This shaft carries torque from a dry gearmotor to a propeller in the sea, at 1,800 rpm, 0.35 N m rated and 0.65 N m peak. It reverses often. 400 are needed a year.

Positions from the bearing's inner face, outboard positive:
- Ball bearing, 6 mm bore, 0 to 5 mm. It locates the shaft against 100 N inward and 50 N outward.
- Two lip seals for 6 mm, at 7.5 to 10 and 23.5 to 26 mm. They are changed on deck, over a thin fitting sleeve, and must not be cut.
- Nylon propeller hub from 29.5 to 53 mm, bore 5.7 mm, with a slot in its inner end for a 2 x 12 mm cross pin centred at 31.5 mm. An M4 nut and washer keep it on; the hub must not be squeezed.
- Motor shaft: 6 mm with a flat, its tip at -72 mm and the motor's face at -89 mm.
- Room: 10.5 mm across from 0 to -22 mm, 14 mm beyond.

Salt water at one end and rubbing lips in the middle call for 316 steel with a ground surface. The shaft is turned from drawn bar, then plunge ground to 6 mm h6 under bearing and seals.

A 7.5 mm shoulder takes the outward push, and a clip in a 5 mm groove takes the inward one. Torsion at 0.65 N m is 26 MPa in that groove and about 29 MPa at the pin hole, so 6 mm is ample.

Past the seals the shaft ramps down to 5.5 mm. That leaves room for the fitting sleeve over the pin hole and thread, and the hole is countersunk so that no burr stands up.

The 5.5 mm seat ends 0.2 mm beyond the hub. Nut and washer tighten against that shoulder and leave the nylon free.

At the motor end a 12 mm head has a reamed 6 mm socket, 15 mm deep, with an M3 set screw on the flat.

The model, in build123d:

```python
"""Stern shaft. z runs outboard along the axis; the bearing's inner face, from which the brief measures, lies at z = -15."""

from build123d import *

STERN_SHAFT_D, STERN_SEAT_D, STERN_THREAD, STERN_SHAFT_END = 6, 5.5, 4, 45
LAND_END = 12
RAMP_END = 12.9
THREAD_RELIEF = (3.1, 1.1)
SHOULDERS, CLIPS = {4: 6, 6: 7.5}, {4: (3.2, 7, 0.6), 6: (5, 11, 0.7)}  # by shaft: the bearing's shoulder; groove, outside and thickness to DIN 6799
CARTRIDGE_L = 12
BEARING_W = 5
BEARING_Z = -15
STERN_WASHER_T = 1.6
NUT_GAP = 0.9
STERN_HUB_Z = CARTRIDGE_L + STERN_WASHER_T + NUT_GAP
DRIVE_PIN_D = 2
DRIVE_PIN_IN = 2
DRIVE_PIN_Z = STERN_HUB_Z + DRIVE_PIN_IN
STERN_MOTOR_Z = -104
STERN_SET_Z = STERN_MOTOR_Z + 12
STERN_SOCKET_D = 12
STERN_HUB_L = 23.5
STERN_SHOULDER_Z = STERN_HUB_Z + STERN_HUB_L + 0.2  # nut and washer seat on the shaft, and leave the hub this end play


def half_section(*corners, arcs=None):
    """Half section of a round piece from corners (diameter, z) or (diameter, z, chamfer); arcs: {corner: radius to the next}."""
    spots = [Vector(c[0] / 2, c[1]) for c in corners]
    with BuildSketch(Plane.XZ) as section:
        with BuildLine():
            ends = []
            for k, (corner, spot) in enumerate(zip(corners, spots)):
                cut = corner[2] if len(corner) > 2 else 0
                ends.append([spot + (spots[(k + way) % len(spots)] - spot).normalized() * cut for way in (-1, 1)])
            for k, (come, leave) in enumerate(ends):
                if come != leave:
                    Line(come, leave)
                following = ends[(k + 1) % len(ends)][0]
                if arcs and corners[k] in arcs:
                    RadiusArc(leave, following, arcs[corners[k]])
                else:
                    Line(leave, following)
        make_face()
    return section.sketch


def circles(d, spots=((0, 0),), plane=Plane.XY, bore=0):
    with BuildSketch(plane) as sketch:
        with Locations(*spots):
            Circle(d / 2)
            if bore:
                Circle(bore / 2, mode=Mode.SUBTRACT)
    return sketch.sketch


def shaft_land(d):
    """Corners of a propeller shaft from the bearing's shoulder to the end of the seals' land, with the groove for the clip."""
    (groove, _, thickness), near = CLIPS[d], BEARING_Z + BEARING_W
    far = near + thickness + 0.1
    return [(SHOULDERS[d], BEARING_Z), (d, BEARING_Z), (d, near), (groove, near), (groove, far), (d, far), (d, LAND_END)]


end, (relief, wide) = STERN_MOTOR_Z + 4, THREAD_RELIEF
with BuildPart() as shaft:
    revolve(half_section(*shaft_land(STERN_SHAFT_D), (STERN_SEAT_D, RAMP_END), (STERN_SEAT_D, STERN_SHOULDER_Z), (relief, STERN_SHOULDER_Z),
                         (relief, STERN_SHOULDER_Z + wide), (STERN_THREAD, STERN_SHOULDER_Z + wide), (STERN_THREAD, STERN_SHAFT_END, 0.5),
                         (0, STERN_SHAFT_END), (0, end + 16.8), (6, end + 15), (6, end, 0.3), (STERN_SOCKET_D, end, 0.3), (STERN_SOCKET_D, end + 15),
                         (SHOULDERS[STERN_SHAFT_D], end + 19)), Axis.Z)
    extrude(circles(3, [(0, STERN_SET_Z)], Plane.YZ), 6, mode=Mode.SUBTRACT)
    with Locations(*[Plane((s * STERN_SEAT_D / 2, 0, DRIVE_PIN_Z), z_dir=(s, 0, 0)) for s in (1, -1)]):
        CounterSinkHole((DRIVE_PIN_D + 0.05) / 2, (DRIVE_PIN_D + 0.6) / 2, STERN_SEAT_D / 2, 90)

result = shaft.part
```
